A ring magnet of 11 x 8 x 3 mm, brittle and axially poled, rides in front of a piston in a 12 mm bore so that switches outside can sense it, and this part holds it there with a soft washer, 1 mm thick, beside it. On a 3.98 mm spigot, it fills the 5.1 mm between the piston's front face (datum, with a central recess opening to 6.2 mm) and a 5.94 mm rod shoulder, and it passes on their 3.5 kN clamping force, none of which may reach the magnet. Its front lands on a rubbery bumper ring, 7.4 to 10 mm across, with up to 500 N; 4,000 a year, running in grease.

Clamping force and magnet need separate paths, which a flanged bush gives. The 7.9 mm hub stands on the piston and takes the 3.5 kN; the magnet sits loosely round it.

The hub is 3.8 mm long, 0.2 less than magnet and washer together, so the flange squeezes only the rubber. The flange is 11.8 mm across and 1.3 thick. It covers the whole bumper ring, which reaches just 1.05 mm past the hub, so the blow hardly bends it.

I turn it from C360 brass, which is non-magnetic and doesn't short the field. It bears 230 MPa at the piston, on the 15 mm² outside the recess, and 265 under the rod shoulder, against a yield near 310. Hub, flange and bore come from one chucking, so they run true to each other.

The part in CadQuery (millimetres):

```python
"""Magnet holder. Flanged bush; its hub bears on the piston, so the rods' clamping force passes the magnet by"""

import cadquery as cq

STROKE = 10
TRAVEL = STROKE + 0.4  # between the bumpers: the stroke's tolerance is +1 / 0
LEAD_IN = 0.3
EDGE = 0.15
BODY_L = 37
SEAT_L = 7
BUMPER_T = 1.5
END_STOP = SEAT_L + BUMPER_T  # from the body's end face to the bumper's face
STACK_L = BODY_L - 2 * END_STOP - TRAVEL
PISTON_D = 11.8
PISTON_L = 4.5
PISTON_BORE = 4
MAGNET_L = 3
WASHER_T = 1
WASHER_SQUEEZE = 0.2
HOLDER_L = STACK_L - PISTON_L
HUB_D = 7.9
HUB_L = MAGNET_L + WASHER_T - WASHER_SQUEEZE


holder = (
    cq.Workplane("XY")
    .workplane(offset=HUB_L)
    .circle(PISTON_D / 2)
    .extrude(HOLDER_L - HUB_L)
    .faces(">Z")
    .edges()
    .chamfer(LEAD_IN)
    .faces("<Z")
    .edges()
    .chamfer(EDGE)
    .faces("<Z")
    .workplane()
    .circle(HUB_D / 2)
    .extrude(HUB_L)
    .faces("<Z")
    .edges()
    .chamfer(EDGE)
    .faces("<Z")
    .workplane()
    .hole(PISTON_BORE)
    .faces("<Z or >Z")
    .edges(cq.selectors.RadiusNthSelector(0))
    .chamfer(EDGE)
)

result = holder
```
